This is the rear half of a hollow doll's head, with half of its ball neck. Sizes are from the ball's centre.

- The front half meets it along the head's widest line, 77 mm across at 69 mm up. It carries tapered pegs, 2.5 mm thick and 4 mm long, at 24.8 mm each side, 8.9 forward and 20 up, and at 33.2 each side, 0 and 56 up.
- The neck turns in a torso cup of 19.45 mm radius, all round and with 8 degrees of tilt.
- Inside the ball a felted button, 16.2 mm in radius, presses down with 14 N. Its 2 mm tie wire leaves through the bottom.
- A turned cover closes the crown. It seats on a plane through a point 15 mm behind and 83.2 up, which falls 32 degrees toward the back; its plug is 48 mm across and 3 deep.
- An earring wire of 0.7 mm passes through the lobe.
- It should look like unglazed china and survive handling. 1,500 a year.

Melamine presses hard and pale, and a thin tint gives it the look of china without the brittleness of porcelain. It is pressed hot in a steel mould, tumbled and painted.

The mould opens straight backward, so the joint follows the widest line of neck, jaw and skull, and the ear is split along its rim. Nothing then undercuts. The skull's wall is about 2.4 mm.

The neck is the loaded place. Its outside radius is 19.3 mm, which leaves 0.15 mm in the cup, and the inside is a matching ball of 16.2 mm for the button, so the wall there is about 3 mm. The opening at the bottom is 10 mm wide. That gives the wire 4 mm each side, while 8 degrees of tilt moves the hole by only 2.5 mm.

The peg holes are 3 mm wide and 4.5 deep, in lugs of 3 mm radius. Their play lets the two outer edges be lined up by eye before the glue sets.

The part in FreeCAD (millimetres):

```python
"""Head back. Heights are above the floor under the doll: the centre of the neck's ball is at (0, 0, 334). The face looks toward -y."""

import math

import FreeCAD as App
import Part
from FreeCAD import Vector


def polar(radius, degrees, centre=(0, 0)):
    return (centre[0] + radius * math.cos(math.radians(degrees)), centre[1] + radius * math.sin(math.radians(degrees)))


def eased(t):
    t = min(max(t, 0), 1)
    return t * t * (3 - 2 * t)


def faired(rows, step, more=0):
    """Rows (z, x0, x1, y0, y1, n) on fair curves through the given ones; step may be a function of z."""
    gaps = [math.hypot(b[0] - a[0], max(abs(v - u) for u, v in zip(a[1:5], b[1:5]))) for a, b in zip(rows, rows[1:])]
    rates = [[(v - u) / h for u, v in zip(a, b)] for a, b, h in zip(rows, rows[1:], gaps)]
    slopes = [rates[0], *([(p * k + q * h) / (h + k) for p, q in zip(a, b)] for a, b, h, k in zip(rates, rates[1:], gaps, gaps[1:])), rates[-1]]
    run = [0]
    for a, b, h in zip(rows, rows[1:], gaps):
        run.append(run[-1] + h / (step((a[0] + b[0]) / 2) if callable(step) else step))
    count, out = round(run[-1]) + more, []
    for i in range(count + 1):
        at = run[-1] * i / count
        k = min(sum(r <= at for r in run) - 1, len(gaps) - 1)
        h, t = gaps[k], (at - run[k]) / (run[k + 1] - run[k])
        out.append([(1 + 2 * t) * (1 - t) ** 2 * a + t * (1 - t) ** 2 * h * p + t * t * (3 - 2 * t) * b + t * t * (t - 1) * h * q
                    for a, b, p, q in zip(rows[k], rows[k + 1], slopes[k], slopes[k + 1])])
    return out


def oval(row, angle):
    """The point of a section at an angle from its front. n: 2 an ellipse, 3 full; a seventh number is the y at which it is widest."""
    z, x0, x1, y0, y1, n, *seam = row
    s, c, middle = math.sin(angle), math.cos(angle), (y0 + y1) / 2
    r = (abs(s) ** n + abs(c) ** n) ** (-1 / n)
    return ((x0 + x1) / 2 + (x1 - x0) / 2 * r * s, middle - (y1 - y0) / 2 * r * c + (seam[0] - middle if seam else 0) * (1 - (r * c) ** 2), z)


def swell(marks, x, z):
    """Height of the modelling at x, z. A mark is (x, z, half width, half height, rise, bow): a soft mound, or a hollow if its rise is negative."""
    total = 0
    for mx, mz, wide, high, rise, bow in marks:
        u = (x - mx) / wide
        total += rise * math.exp(-u * u - ((z - mz - bow * min(u * u, 4)) / high) ** 2)
    return total


def paired(marks):
    return marks + [(-m[0], *m[1:]) for m in marks if m[0]]


def skin(rows, step, count, front, shape, crowd=0.0):
    """A smooth solid along z through rows, with its front modelled by marks; crowd draws the section's points to the front."""
    turns = [2 * math.pi * k / count - math.pi for k in range(count)]
    parameters = [float(k) for k in range(count + 1)]

    def point(row, turn):
        angle = turn - crowd * math.sin(turn)
        x, y, z = oval(row, angle)
        facing = math.tanh(3 * math.cos(angle))
        if facing > 0:
            y -= swell(front, x, z) * facing * facing
        return Vector(*shape(x, y, z, angle))

    for way, more in ((way, more) for way in (1, -1) for more in range(12)):  # a fair surface is cubic, and closes on itself
        wires = []
        for row in faired(rows, step, more):
            curve = Part.BSplineCurve()
            curve.interpolate(Points=[point(row, turn) for turn in turns], PeriodicFlag=True, Parameters=parameters)
            wires.append(Part.Wire([curve.toShape()]))
        solid = Part.makeLoft(wires[::way], True, False, False, 8)
        surface = [f.Surface for f in solid.Faces if isinstance(f.Surface, Part.BSplineSurface)][0]
        if surface.VDegree <= 3 and surface.isUClosed():
            break
    return solid


def centred(rows):
    """Full rows from (z, half width, y0, y1, n), widest on the seam: y = 0, or a sixth number."""
    return [(z, -half, half, y0, y1, n, *(seam or [0])) for z, half, y0, y1, n, *seam in rows]


DRAFT = 1
PEG_D, PEG_L, PEG_PLAY, LUG_R = 2.5, 4, 0.5, 3
FRONT, BACK = -1, 1


def rise(run, degrees):
    return run * math.tan(math.radians(degrees))


def seam_of(rows, shape):
    """The (y, z) at which rows are widest."""
    return [shape(*oval(row, math.pi / 2), math.pi / 2)[1:] for row in rows]


def side_of(seam, way, reach=120):
    """All that lies in front of a seam, or behind it."""
    (y0, z0), (y1, z1) = seam[0], seam[-1]
    outline = [(y0, z0 - reach), *seam, (y1, z1 + reach), (way * reach, z1 + reach), (way * reach, z0 - reach), (y0, z0 - reach)]
    profile = Part.Face(Part.makePolygon([Vector(-reach, y, z) for y, z in outline]))
    return profile.extrude(Vector(2 * reach, 0, 0)).removeSplitter()


def posts(at, radius, length=30):
    """A drafted post in each half, from the seam."""
    cones = []
    for way in (FRONT, BACK):
        out = math.copysign(1, at[0])
        cone = Part.makeCone(radius, radius + rise(length, DRAFT), length)
        cone.Placement = App.Placement(Vector(*at), App.Rotation(Vector(out, 0, 0), Vector(0, 0, -out * way), Vector(0, way, 0), "ZXY"))
        cones.append(cone)
    return cones


def pins(pegs):
    """The holes for the front half's pegs."""
    d, length = PEG_D + PEG_PLAY, PEG_L + PEG_PLAY
    tip = d / 2 - rise(length + PEG_D, DRAFT)
    along = Vector(0, 1, 0)
    holes = []
    for x, y, z in pegs:
        body = Part.makeCone(d / 2, tip, PEG_D + length - 0.4, Vector(x, y - PEG_D, z), along)
        end = Part.makeCone(tip, tip - 0.4, 0.4, Vector(x, y + length - 0.4, z), along)
        holes.append(body.fuse(end))
    return holes


NECK_Z, NECK_R = 334, 19.3  # the neck's ball
NECK_END, JAW_RISE = 316, 10
HEAD = centred([(z, r, -r, r, 2) for z in (NECK_END, 318, 321, 324, 327, 330) for r in [math.sqrt(NECK_R ** 2 - (NECK_Z - z) ** 2)]] + [
    (333, 19.5, -19.4, 19.3, 2), (335, 21, -20, 19.6, 2), (336.5, 22.3, -21.8, 19.9, 2, -1), (337.6, 23.3, -26, 20.1, 2.05, -2.5), (339.3, 24.8, -31.4, 20.4, 2.1, -5),
    (342.5, 26.8, -36.2, 21, 2.15, -8), (347.5, 29, -39.3, 22.2, 2.25, -9), (354, 31, -41, 24.4, 2.4, -6.5), (361, 32.6, -41.6, 27.7, 2.5, -1.5), (368, 33.8, -41.6, 31.5, 2.55),
    (376, 35.1, -41.2, 35.5, 2.55), (384, 36.4, -41.2, 38.5, 2.5), (394, 38, -42.2, 40.5, 2.35), (403, 38.7, -42, 40.5, 2.2, -3), (411.5, 37.2, -39.6, 37.8, 2.05, -5),
    (418.5, 33.4, -35.6, 33.5, 2, -6), (424.5, 28, -30, 27.8, 2, -5), (429, 21.6, -24, 20.8, 2, -3), (432, 14.6, -17.2, 13, 2, -3), (433.6, 8, -10, 5.5, 2, -3)])
CHEEKS = paired([(20, 363, 11, 12.5, 3.8, 0)])
FACE = CHEEKS + paired([
    (0, 382, 5.5, 8, 1.2, 0), (0, 375, 4.8, 4.2, 2.4, 0), (0, 371.2, 4.4, 3.3, 4.4, 0),  # nose: bridge, ridge, tip
    (5.1, 369.4, 2.3, 2.6, 2.5, 0), (3.1, 368, 1.3, 0.9, -1.6, 0), (8.6, 369.5, 2, 3.5, -0.5, 0),  # wings, nostrils, the crease beside them
    (0, 362, 8, 4.5, 1.8, 0), (0, 364.8, 1.2, 1.7, -0.5, 0),  # upper jaw, philtrum
    (2.1, 362.3, 2.8, 1.4, 1.8, -0.7), (0, 357, 4.4, 1.8, 3, 0.8), (8, 359.5, 2.2, 2.6, -1, 0),  # lips, corners of the mouth
    (0, 353.4, 6, 1.9, -0.3, -0.5), (0, 348.6, 6.6, 4.2, 3.4, 0), (0, 347.8, 1.4, 1.4, -0.5, 0), (0, 343.8, 8, 1.4, -0.4, 1.8),  # chin, dimple, double chin
    (12, 385, 8, 6.5, -1.4, 0), (25.5, 381, 5, 9, 1.3, 0), (14.5, 393.4, 8, 2.2, 0.4, -1.8), (13, 406, 14, 10, 0.6, 0)])  # eye hollows, temples, brows, forehead
HEAD_ROOM = centred([(331, 13, -13, 13, 2), (335, 17.2, -16.4, 16.4, 2), (337.6, 20.2, -18.5, 17.3, 2, -2.5), (339.3, 21.9, -22, 17.8, 2.05, -5), (342.5, 23.9, -31.5, 18.4, 2.15, -8),
                     (347.5, 26.3, -36.4, 19.7, 2.25, -9), (354, 28.4, -38.3, 21.8, 2.4, -6.5), (361, 30.1, -38.8, 25, 2.5, -1.5), (368, 31.4, -38.4, 28.8, 2.55), (376, 32.7, -36.8, 33, 2.55),
                     (384, 34, -36.4, 36, 2.5), (394, 35.6, -39, 38.1, 2.35), (403, 36.3, -39.5, 38.1, 2.2, -3), (411.5, 34.7, -36.8, 35.2, 2.05, -5), (418.5, 30.5, -32.3, 30.6, 2, -6),
                     (424.5, 24.2, -25.8, 23.6, 2, -5), (429, 16, -18.4, 14.4, 2, -3), (431.2, 8, -10.5, 5.5, 2, -3)])
HEAD_PEGS = [(side * x, y, z) for x, y, z in ((24.8, -8.9, 354), (33.2, 0, 390)) for side in (1, -1)]
EYE_X, EYE_Y, EYE_Z, EYE_R = 14.3, -29.5, 381.5, 10
EYE_PLAY, LID = 0.5, 1.3
LIDS = paired([(EYE_X, EYE_Z + 5.6, 6.5, 1.3, 0.8, -3), (EYE_X, EYE_Z + 7.6, 7, 1, -0.7, -3.2), (EYE_X, EYE_Z - 5.4, 6.5, 1.5, 0.5, 2.4)])  # upper lid, its crease, lower lid
CROWN_SLOPE = 32
CROWN = App.Placement(Vector(0, 15, 417.2), App.Rotation(Vector(1, 0, 0), -CROWN_SLOPE))  # the cut that the pate closes
PATE_D = 58
EAR = [(z, x0, x1, y0, y1, n, 0) for z, x0, x1, y0, y1, n in (
    (366.6, 33.6, 35.6, -0.7, 0.6, 2), (367.1, 31.5, 37.2, -1.6, 1.2, 2.1), (368.4, 30, 38.9, -2.1, 1.5, 2.2), (370.6, 30.5, 40.4, -2.1, 1.5, 2.3), (373, 31, 41.5, -2.2, 1.8, 2.5),
    (376, 31.5, 42.5, -2.6, 2.4, 2.7), (380, 32, 43.4, -2.8, 2.7, 2.8), (383.5, 33, 43.5, -2.8, 2.7, 2.8), (386.4, 34, 42.7, -2.4, 2.3, 2.6), (388, 35.5, 41.2, -1.5, 1.5, 2.2),
    (388.6, 37.6, 39.6, -0.6, 0.6, 2))]
EAR_FOLDS = [(37.4, 377.5, 1.9, 3, -2.4, 0), (39, 384.6, 2.4, 1.2, -1.1, -1.2), (40.7, 380.5, 1, 3.4, -1.1, 0), (35.6, 369.4, 2, 2, 0.6, 0)]  # bowl, rim, lobe
EAR_SWEEP = 0.9
LOBE = Vector(38, 0, 371)
LOBE_D = 1.3
SEAT_R = 16.2
NECK_HOLE = 10


def jaw(x, y, z, angle):
    """The jaw rises toward the ears."""
    return (x, y, z + JAW_RISE * abs(math.sin(angle)) ** 3 * eased((z - 331.5) / 9) * eased((376 - z) / 42))


def lids_and_jaw(x, y, z, angle):
    """The lids lie on the eyeballs and run out into the face."""
    if math.cos(angle) > 0:
        off = math.hypot(abs(x) - EYE_X, z - EYE_Z)
        lid = EYE_Y - EYE_R - EYE_PLAY - LID + off ** 2 / 22 + (off / 10.5) ** 6
        y = min(y, lid) - max(1.6 - abs(y - lid), 0) ** 2 / 6.4 - swell(LIDS, x, z) * eased(3 * math.cos(angle))
    return jaw(x, y, z, angle)


def ear_sweep(x, y, z, angle):
    """From its rim, the ear runs forward into the cheek."""
    rim = 43.6 - ((z - 383) / 6.8) ** 2
    return (x, y - EAR_SWEEP * max(rim - x, 0) * eased(1.5 * math.cos(angle)) * eased((z - 370) / 8) * eased((389 - z) / 5), z)


ear = skin(EAR, 0.8, 28, front=EAR_FOLDS, crowd=0.3, shape=ear_sweep)
for way in (FRONT, BACK):
    ear = ear.cut(Part.makeCone(LOBE_D / 2, LOBE_D / 2 + 0.6, 6, LOBE, Vector(0, way, 0)))

form = skin(HEAD, lambda z: min(0.75 + (max(abs(z - 372) - 18, 0) / 16) ** 2, 2.2), 96, front=FACE, crowd=0.68, shape=lids_and_jaw)
form = form.fuse(ear).fuse(ear.mirror(Vector(0, 0, 0), Vector(1, 0, 0)))
above_crown = Part.makeBox(200, 200, 100, Vector(-100, -100, 0))
form = form.cut(above_crown.transformed(CROWN.toMatrix()))

room = skin(HEAD_ROOM, 3, 32, front=CHEEKS, shape=jaw)
for peg in HEAD_PEGS:
    for post in posts(peg, LUG_R):
        room = room.cut(post)
# the seat and the neck's hole are turned to keep their seam edges off the cut between the halves
seat = Part.makeSphere(SEAT_R).rotated(Vector(0, 0, 0), Vector(0, 0, 1), 40).translated(Vector(0, 0, NECK_Z))
passage = Part.makeCylinder(NECK_HOLE / 2, 60, Vector(0, 0, NECK_Z - 60)).rotated(Vector(0, 0, 0), Vector(0, 0, 1), 90)
room = room.fuse(seat).fuse(passage)

over_crown = [polar(run, 180 - CROWN_SLOPE, (CROWN.Base.y, CROWN.Base.z)) for run in (21, PATE_D)]
seam = seam_of(HEAD[:-3], jaw) + over_crown

half = form.common(side_of(seam, BACK))
half = half.cut(room)
for pin in pins(HEAD_PEGS):
    half = half.cut(pin)

result = half
Part.show(result)
```
